At each end of a row of solar modules, the outer edge of the last frame has no neighbour to share a clamp with. Design the clamp for that edge.

Datum is the bolt's axis, where it meets the top of the earthing clip, a 0.5 mm sheet that lies on the rail under both frame and clamp. The module's frame begins 12.5 mm to one side, is 35 mm high, and may be covered by up to 11 mm. On the other side the rail ends 29 mm away. The rail's top is 44 mm wide, with a 22 mm slot along its middle for the nut. An M8 x 35 socket screw is tightened to 9 N m; its spring washer should bear about 12.5 mm up, so that it reaches the nut.

Wind lifts this edge with 0.8 kN a clamp. Fitters slide the clamp along the rail to suit the row, with the screw in place. Weather: open field, 25 years. Quantity: 40,000 a year.

Holding an edge 35 mm up with a bolt seated at 12.5 asks for a stepped shape: a heel, a low floor for the bolt, and a wall that rises beside the frame to a lip. The section is constant, so it is extruded in 6061-T6, sliced, drilled 9 mm and anodised.

The lip covers 9 mm of the frame, 2 less than allowed. The heel stands 15 mm behind the bolt and stays on the rail. The slice is 44 mm long, as wide as the rail's top, so the heel bears on both sides of the slot.

With the lip's load taken 17 mm from the bolt, 0.8 kN of uplift asks for 0.8 x (15 + 17) / 15 = 1.7 kN in the screw. At 9 N m it has 5.6. That preload bends the floor all the time, so the floor is 6.5 mm thick and the wall 3.5.

The model, in build123d:

```python
"""End clamp."""

from build123d import *

MODULE_GAP = 25
HOLE_M8 = 9
CLAMP_SEAT = 13
END_CLAMP_L = 44
END_REACH = 15
CLAMP_WALL, CLAMP_FLOOR = 3.5, 6.5  # the floor carries the bolt's preload in bending
WING_T, WING_LAP, WING_TIP, WING_SLOPE, WING_CROWN = 4, 9, 2, 4, 8
DRILL_LINE_W, DRILL_LINE_H = 1, 0.3  # a vee from the die, on which the drill centres
CLIP_T = 0.5
MODULE_H = 35


def drill_line(top):
    """Crosses the bolt's axis, from right to left."""
    return [(DRILL_LINE_W / 2, top), (0, top - DRILL_LINE_H), (-DRILL_LINE_W / 2, top)]


def wing(way):
    """The crowned lip that bears on a module frame to the right (1) or left (-1), from its root round to the top of its wall."""
    tip, top = FRAME_AT + WING_LAP, MODULE_H + WING_T
    corners = [(FRAME_AT, MODULE_H), (tip, MODULE_H, 0.5), (tip, MODULE_H + WING_TIP, 1.5), (tip - WING_SLOPE, top, WING_CROWN), (FRAME_AT - CLAMP_WALL, top, 1)]
    return [(way * u, *rest) for u, *rest in corners]


FRAME_AT = MODULE_GAP / 2
END_SEAT = CLAMP_SEAT - CLIP_T
END_SECTION = [(END_REACH - CLAMP_WALL, 0, 0.5), (END_REACH, 0, 0.5), (END_REACH, END_SEAT, 1), *drill_line(END_SEAT), (CLAMP_WALL - FRAME_AT, END_SEAT, 1),
               *wing(-1)[::-1], (-FRAME_AT, END_SEAT - CLAMP_FLOOR, 1), (END_REACH - CLAMP_WALL, END_SEAT - CLAMP_FLOOR, 1)]


def profile(length, outline, *voids):
    """The end face of an extrusion that lies along x, centred on the origin."""
    with BuildSketch(Plane.YZ.offset(-length / 2)) as face:
        for corners in (outline, *voids):
            Polygon(*[c[:2] for c in corners], align=None, mode=Mode.ADD if corners is outline else Mode.SUBTRACT)
            for u, v, radius in (c for c in corners if len(c) == 3):
                fillet(face.vertices().sort_by_distance((u, v, 0))[0], radius)
    return face.sketch


section = END_SECTION
length = END_CLAMP_L

with BuildPart() as part:
    extrude(profile(length, section), length, dir=(1, 0, 0))
    Hole(HOLE_M8 / 2)

result = part.part
```
